Background: inside a robot's wrist, a short shaft carries a mitre gear at one end and drives a strain-wave reducer at the other. One removable part must hold its two bearings.

- Datum: the floor of a 60 mm recess in the wrist, z = 0, positive toward the reducer. A 30 mm bore continues below the floor.
- Bearings 12 × 21 × 5, from z = −6 to −1 and from z = 0 to 5.
- The reducer's toothed ring, 60 mm across, sits in the same recess from z = 4. Sixteen M3 screws on a 54 mm circle, the first at 11.25°, go through ring and part into the floor.
- The wave generator turns from z = 4.5 between diameters 32 and 42, and inside that from z = 6.
- The mitre gear pushes with 120 N sideways at z = −18.4, and 30 N along the shaft, at up to 4,170 rpm.
- Greased space.
- Make 1,500 a year.

Both bearing seats have to be in line with each other and with the recess. Turning does that in one small piece of 6061-T6.

A flange of 59.97 × 4 mm centres the part in the recess and fills the space under the toothed ring, so the same sixteen screws hold both. A 29 mm spigot reaches 6 mm into the 30 mm bore and floats there, since the flange already centres the part. On the other side a 26 mm boss, 1 mm high, supports the second bearing inside the wave generator's rim, with 3 mm all round.

A 1 mm shoulder with an 18 mm bore parts the two outer rings, and each bearing goes in from its own end. Their middles are only 6 mm apart, which is the weak point. The gear's push puts 120 × (14.9 + 6)/6 = 418 N on the nearer one. The length between gear and reducer leaves no room for a wider spacing.

The model, in CadQuery:

```python
"""Bearing cartridge. z points toward the reducer, as in the brief, but the recess's floor lies at z = 29 here."""

import cadquery as cq

CLEAR = {3: 3.4, 4: 4.5, 5: 5.5, 6: 6.6, 8: 9, 10: 11, 12: 13.5, 14: 15.5}  # ISO 273, medium
LEAD_IN = 0.5
FIT = 0.03  # off the shaft of each sliding fit

# REDUCER_6: cup type, size 17. z runs from the face of the flexspline's boss toward the wave generator.
REDUCER_6_SPLINE = (60, 20, 26.5)  # the circular spline: diameter, from, to
REDUCER_6_SPLINE_SCREWS = (3, 54, 16)  # thread, circle, count
BEARING_6801 = (12, 21, 5)
OUTPUT_6_X = 59.5
CARTRIDGE_X = (23, 29)
MITRE_WAY = 30

SPLINE_6_X = OUTPUT_6_X - REDUCER_6_SPLINE[2]
TWIST_BEARINGS_X = CARTRIDGE_X[0], CARTRIDGE_X[1] + BEARING_6801[2]

_, seat_d, seat_depth = BEARING_6801
screw, screw_circle, screw_count = REDUCER_6_SPLINE_SCREWS

cartridge = (
    cq.Workplane("XY", origin=(0, 0, CARTRIDGE_X[0]))
    .circle((MITRE_WAY - 1) / 2)
    .extrude(CARTRIDGE_X[1] - CARTRIDGE_X[0])
    .faces(">Z").workplane()
    .circle((REDUCER_6_SPLINE[0] - FIT) / 2)
    .extrude(SPLINE_6_X - CARTRIDGE_X[1])
    .faces(">Z").workplane()
    .circle(26 / 2)
    .extrude(TWIST_BEARINGS_X[1] - SPLINE_6_X)
)

# A bore with a bearing at each end, and a shoulder between their outer rings
cartridge = (
    cartridge
    .faces(">Z").workplane()
    .cboreHole(seat_d - 3, seat_d, seat_depth)
    .faces("<Z").workplane()
    .hole(seat_d, seat_depth)
    .faces("<Z or >Z").edges()
    .chamfer(LEAD_IN)
)

cartridge = (
    cartridge
    .copyWorkplane(cq.Workplane("XY", origin=(0, 0, SPLINE_6_X)))
    .polarArray(screw_circle / 2, 11.25, 360, screw_count)
    .hole(CLEAR[screw], SPLINE_6_X - CARTRIDGE_X[1])
)

result = cartridge
```
